This plate closes a window in the back of a robot's base and carries all its connectors. Datum is the window's centre, x up, y to the left seen in the base's forward direction. The window is 62 high and 78 wide. The base has M4 threads at x = -25 and 28, y = ±44.5, and one more at (15, 44.5) for an outside earth terminal.

To be carried: a power socket (body 33.3, flange 39.7 square, M3 holes on 31.75), an encoder socket (23.8, 31 and 24.6), one M12x1 signal socket and two M8x1 air fittings with 11 mm hexagons. Leave at least 15 mm between the barrels of the two large sockets (34.9 and 25.4) for fingers. Nobody can hold a nut behind the plate.

Another plate begins 38 mm above the datum. Dust and splashes, IP54. 400 a year.

Everything has to be fixed from outside, so the plate itself carries the threads. I use 4 mm 5052 aluminium: eight turns of M3 for the socket flanges, and four of M12x1 and M8x1. It is laser cut, then drilled and tapped.

At 74 × 100 mm it overlaps the window by 6 mm above and below and 11 at the sides, and stays 1 mm below the plate above. The power socket sits at (-11, 19) and the encoder socket at (16, -24). That diagonal puts their centres 50.8 mm apart and leaves 20.6 mm between the barrels. The signal socket takes the free corner at (-18, -22), and the air fittings stand at x = 23, 14 mm apart, so their hexagons clear each other.

The socket openings are 0.6 mm larger than the bodies. Five 4.5 mm holes meet the base's threads; the fifth lets the earth screw pass straight into the casting. Against dust and splashes the plate's rim is bedded in liquid sealant, the two large sockets sit on gaskets, and thread locker closes the through threads.

The part in CadQuery (millimetres):

```python
"""Connector plate."""

import cadquery as cq

CLEARANCE = {3: 3.4, 4: 4.5, 5: 5.5, 6: 6.6, 8: 9, 10: 11}

PANEL_HIGH = 74
PANEL_WIDE = 100
PANEL_THICK = 4
PANEL_SCREWS = [(x, y) for x in (-25, 28) for y in (-44.5, 44.5)]
PANEL_EARTH = (15, 44.5)
# place, spacing of the screw holes, body diameter
POWER_SOCKET, ENCODER_SOCKET = ((-11, 19), 31.75, 33.3), ((16, -24), 24.6, 23.8)  # MIL-DTL-26482 shells 22 and 16
SOCKETS = (POWER_SOCKET, ENCODER_SOCKET)
USER_SOCKET, AIR_INLETS = (-18, -22), [(23, 8), (23, 22)]

plate = (
    cq.Workplane("XY")
    .box(PANEL_HIGH, PANEL_WIDE, PANEL_THICK, centered=(True, True, False))
    .edges("|Z")
    .fillet(10)
    .faces(">Z")
    .workplane(origin=(0, 0, PANEL_THICK))
    .pushPoints([*PANEL_SCREWS, PANEL_EARTH])
    .hole(CLEARANCE[4])
)

for place, holes, body in SOCKETS:
    plate = (
        plate.faces(">Z")
        .workplane(origin=(*place, PANEL_THICK))
        .hole(body + 2 * 0.3)
        # socket screws, M3
        .faces(">Z")
        .workplane(origin=(*place, PANEL_THICK))
        .rarray(holes, holes, 2, 2)
        .hole(3)
    )

plate = (
    plate.faces(">Z")
    .workplane(origin=(0, 0, PANEL_THICK))
    # air, M8 x 1
    .pushPoints(AIR_INLETS)
    .hole(8)
    # user socket, M12 x 1
    .faces(">Z")
    .workplane(origin=(0, 0, PANEL_THICK))
    .pushPoints([USER_SOCKET])
    .hole(12)
)

result = plate
```
